- Distributes wash water to three jets along the front of a dredging hood, to loosen packed silt.
- Datum: middle of the hood, which is 542 mm wide; y positive to the right. The tube and its end plugs, 3 mm thick outside each end, must stay within that width.
- Jet sockets: y −246, 0 and 246, pointing forward and 40° down.
- Water inlet socket: y −126, pointing rearward and 9° down.
- Every socket has an 8 mm spigot, 2 mm long.
- Two brackets, each 44 mm wide, hold the tube at y ±91.
- Water pressure: up to 20 MPa.
- Exposed to silt and knocks from stones.
- Quantity: 50 a year.

This is a pressure pipe first, so I begin with the wall. Stainless 304 tube of 18 mm with a 2.5 mm wall sees 20 × (9² + 6.5²) / (9² − 6.5²) = 64 MPa at its bore, and about 2.5 times that, 160 MPa, beside a socket's hole. A 1 mm wall would see 171 MPa before any hole is cut, and would yield beside one.

The tube is sawn to 532 mm. With a 3 mm plug at each end it measures 538 mm and stays inside the hood's 542 mm.

Four holes of 8.2 mm go through one wall only, at the sockets' positions and angles. They place the 8 mm spigots before welding, but don't set the jets' direction: the tube's curve and the 0.5 mm chamfer at a spigot's tip leave it only about 0.5 mm of grip at its sides, and with 0.2 mm of play a socket can lean several degrees round the tube. So a jig must hold each socket at its angle while it is tacked. The 2.5 mm wall is also thicker than the 2 mm spigot is long, so the spigot doesn't stand in the flow. Brackets, plugs and sockets are welded on.

CAD program (CadQuery, mm):

```python
"""Spray tube."""

import cadquery as cq

LEFT, RIGHT = -1, 1
AHEAD = (-1, 0, 0)
ASTERN = (1, 0, 0)
HOOD_END = {LEFT: 280, RIGHT: 262}
HOOD_W = HOOD_END[RIGHT] + HOOD_END[LEFT]
HOOD_LEAN = 9
SPRAY_D, SPRAY_HALF = 18, HOOD_W / 2 - 5
SPRAY_DIP, NOZZLE_PITCH, INLET_Y = 40, 246, -126  # from the hood's middle
SPRAY_WALL = 2.5
STUB_SPIGOT = 8

STUB_HOLE = STUB_SPIGOT + 0.2


def blind_holes(ys, z_dir, turn, d, depth):
    """Plain round holes; each goes down from its place."""
    return (
        cq.Workplane(cq.Plane(origin=(0, 0, 0), xDir=(0, 1, 0), normal=z_dir))
        .workplane(offset=SPRAY_D / 2)
        .pushPoints([(y, 0) for y in ys])
        .circle(d / 2)
        .extrude(-depth)
        .rotate((0, 0, 0), (0, 1, 0), turn)
    )


nozzle_holes = blind_holes([k * NOZZLE_PITCH for k in (-1, 0, 1)], AHEAD, -SPRAY_DIP, STUB_HOLE, SPRAY_D / 2)
inlet_hole = blind_holes([INLET_Y], ASTERN, HOOD_LEAN, STUB_HOLE, SPRAY_D / 2)

result = (
    cq.Workplane("XZ")
    .circle(SPRAY_D / 2)
    .circle(SPRAY_D / 2 - SPRAY_WALL)
    .extrude(SPRAY_HALF, both=True)
    .cut(nozzle_holes)
    .cut(inlet_hole)
)
```
